The cabinet of a delivery robot needs a smooth white skin on its left side, which also frames the black panels. x runs left from the middle, y rearward, z up from the floor.

- Side profile: the front leans back 14 degrees from (y -425, z 358), the top peaks at (-40, 981), and the back falls at y 250.
- Front and roof panels lie 5 mm inside this profile; their side edges must be hidden. The rear panel comes off rearward, above z 430.
- A mirrored skin meets this one at x 0.
- The frame offers four seats facing left, at (y, z) 205, 490; -200, 715; 90, 715; -35, 925. No screw may show.
- Below, 30 mm posts stand at x 80, y -208 and 150. The cabinet slides 16 mm over the rear one.
- Nothing beyond x 300 or below z 330.
- 50 a year, wiped daily, knocked by trolleys.

A skin over 600 mm high at 50 a year does not pay for an injection tool. I form it from ABS sheet to a wall of 3 mm, and rout the openings.

One piece round both sides would lock on its mould, because the sides bulge. Split at the middle, each half is a deep tray that leaves the mould sideways. The front, top and back faces have 1.3 degrees of draft for that at the seam, growing to about 4 degrees at the outer edge of the back and almost 5 at that of the front, and this edge is rounded to 10 mm.

The sheet thins as it stretches: the tray has about 0.8 m² of surface over a mouth of 0.35 m², 2.3 times as much. It therefore starts about 7 mm thick to leave 3 mm on average; the corners come out thinner.

- A rim 21 mm wide stays round the front, top and back openings. It stiffens the edge and hides the edges of the front and roof panels.
- The bottom opening reaches x 105 and y 195. It clears the rear post by 10 mm at the side, and by 14 mm behind it even with the cabinet 16 mm forward.
- The trim ends 0.2 mm short of the middle, so the two halves meet with a 0.4 mm seam.
- The skin has no screw holes: its fixings are bonded inside.

The part in build123d (millimetres):

```python
"""Left shell."""

import functools
import math
from build123d import *

WALL = 3
LIP, LEAN = (-425, 358), 14
ARCH = [(LIP[0] + (z - LIP[1]) * math.tan(math.radians(LEAN)), z) for z in (300, 400, 500, 600, 680, 745)]
ARCH += [(-302, 823), (-255, 898), (-192, 947), (-116, 974), (-40, 981)]
ARCH += [(50, 974), (140, 942), (205, 872), (239, 762), (250, 620), (250, 520), (250, 410), (250, 300)]
U_RIM = [(-30, 357.5), (0, 358), (60, 363), (121, 381), (173, 412), (210, 452), (238, 512), (256, 588), (266, 680), (270, 780), (269, 880), (264, 1000)]
U_BELLY = [(-30, 351), (0, 352), (75, 357), (145, 375), (200, 410), (229, 452), (250, 512), (264, 588), (271, 680), (273, 780), (271, 880), (266, 1000)]
HULL = [(-440, -0.1, 1), (-300, 0.75, 1), (-160, 1, 0.995), (-20, 1, 0.955), (120, 1, 0.875), (260, 1, 0.77)]  # y, share of the belly, width factor
RIM, RIM_R, RIM_DRAFT, RIM_CROWN_R, SHELL_GAP = 21, 10, 0.022, 4500, 0.2
TRIM_R = 6
KEEL_OPENING, REAR_SILL = (105, -385, 195), 428
X = Vector(1, 0, 0)
Z = Vector(0, 0, 1)
CUT = Mode.SUBTRACT


def outline(*corners):
    """A face through corners (x, y) or (x, y, radius)."""
    edges, ends = [], []
    for before, corner, after in zip(corners[-1:] + corners[:-1], corners, corners[1:] + corners[:1]):
        at, radius = Vector(corner[:2]), sum(corner[2:])
        back, on = ((Vector(p[:2]) - at).normalized() for p in (before, after))
        half = math.radians(back.get_angle(on)) / 2
        reach = radius / math.tan(half)
        ends.append((at + back * reach, at + on * reach))
        if radius:
            edges.append(Edge.make_three_point_arc(ends[-1][0], at + (back + on).normalized() * (radius / math.sin(half) - radius), ends[-1][1]))
    edges += [Edge.make_line(a[1], b[0]) for a, b in zip(ends, ends[1:] + ends[:1]) if (a[1] - b[0]).length > 1e-6]
    return upward(Face(Wire(edges)))


def upward(face):
    return face if face.normal_at().Z > 0 else -face


def oblong(xs, ys, radius=0):
    return outline((xs[0], ys[0], radius), (xs[1], ys[0], radius), (xs[1], ys[1], radius), (xs[0], ys[1], radius))


def flowing(*runs, radius=0):
    """A face bounded by a spline through each run of points; lines join the runs, and the corners are rounded."""
    runs = [[Vector(p) for p in run] for run in runs]
    edges = [Edge.make_spline(run) for run in runs if len(run) > 1]
    edges += [Edge.make_line(a[-1], b[0]) for a, b in zip(runs, runs[1:] + runs[:1]) if (a[-1] - b[0]).length > 1e-6]
    face = upward(Face(Wire(edges)))
    return upward(face.fillet_2d(radius, face.vertices())) if radius else face


def pad(face, levels, plane=Plane.XY, mode=Mode.ADD):
    """Sketches a face on a plane and extrudes it from one level to the other."""
    with BuildSketch(plane.offset(min(levels)), mode=Mode.PRIVATE) as sketch:
        add(face)
    extrude(sketch.sketch, abs(levels[1] - levels[0]), dir=plane.z_dir, mode=mode)


BEHIND = Plane(Location((0, 230, 640), (-90 - LEAN, 0, 0)))
BELOW = Plane((0, 0, LIP[1]), x_dir=X, z_dir=-Z)
TRIM_SLANT = 3
ABOVE = Plane(Location((0, 0, 900), (0, -TRIM_SLANT, 0)))
BEFORE = Plane(Location((0, -300, 0), (90, -TRIM_SLANT, 0)))


def beside(points, inset, count):
    """Even points on a curve that runs inset to the left of a spline."""
    guide = Edge.make_spline([Vector(p) for p in points])
    return [guide @ (k / count) + (guide % (k / count)).rotate(Axis.Z, 90) * inset for k in range(count + 1)]


def bow(points, *corners):
    closing = [points[-1], *corners, points[0]]
    return Wire([Edge.make_spline(points, parameters=list(range(len(points)))), *map(Edge.make_line, closing, closing[1:])])


@functools.cache
def arch(inset):
    """The side profile of the left shell, with draft from the middle outward."""
    return Solid.make_loft([Plane.YZ.offset(x) * bow(beside(ARCH, -inset - x * RIM_DRAFT - x * x / (2 * RIM_CROWN_R), 30)) for x in (-12, 144, 300)])


@functools.cache
def hull(inset):
    """The left half of the U-shaped hull."""
    sections = []
    for y, share, width in HULL:
        points = beside([((a + (c - a) * share) * width, b + (d - b) * share) for (a, b), (c, d) in zip(U_RIM, U_BELLY)], inset, 16)
        sections.append(Plane.XZ.offset(-y) * bow(points, Vector(points[0].X, points[-1].Y)))
    return Solid.make_loft(sections)


def rim_edges(body):
    return [e for e in body.edges() if e.bounding_box().max.X > RIM]


@functools.cache
def shell_body(inset):
    body = (arch(inset) & hull(inset)).solid()
    return body.fillet(RIM_R - inset, rim_edges(body))


@functools.cache
def rim_line(inset, depth):
    """Points beside the left rim: from the front lip, over the top, to the bottom of the back."""
    line = Wire(rim_edges((arch(depth) & hull(inset)).solid()))
    points = [p for p in line.positions([k / 100 for k in range(101)]) if p.X > 5]
    return points if points[0].Y < 0 else points[::-1]


def seen(plane, points):
    return [tuple(plane.to_local_coords(Vector(p)))[:2] for p in points]


def shell_trims():
    """Plane, outline and reach of the left shell's openings: back, keel, top and front."""
    line, (keel, keel_front, keel_rear), past = rim_line(RIM, WALL / 2), KEEL_OPENING, -20
    front = seen(BEFORE, [p for p in line if p.Y < 0 and p.Z < 890])
    top = seen(ABOVE, [p for p in line if p.Z > 852])
    back = seen(BEHIND, [p for p in line if p.Y > 0 and REAR_SILL < p.Z < 915])
    return [
        (BEHIND, flowing(back, [(past, back[-1][1])], [(past, back[0][1])], radius=TRIM_R), (-160, 100)),
        (BELOW, oblong((past, keel), (-keel_rear, -keel_front), 15), (-35, 20)),
        (ABOVE, flowing(top, [(past, top[-1][1])], [(past, top[0][1])], radius=TRIM_R), (-90, 100)),
        (BEFORE, flowing([(past, front[0][1]), *front], [(past, front[-1][1])], radius=TRIM_R), (-110, 140)),
    ]


@functools.cache
def make_left_shell():
    with BuildPart() as shell:
        add(shell_body(0))
        split(bisect_by=Plane.YZ.offset(SHELL_GAP))
        add(shell_body(WALL), mode=CUT)
        for plane, opening, reach in shell_trims():
            pad(opening, reach, plane, CUT)
    return shell.part


result = make_left_shell()
```
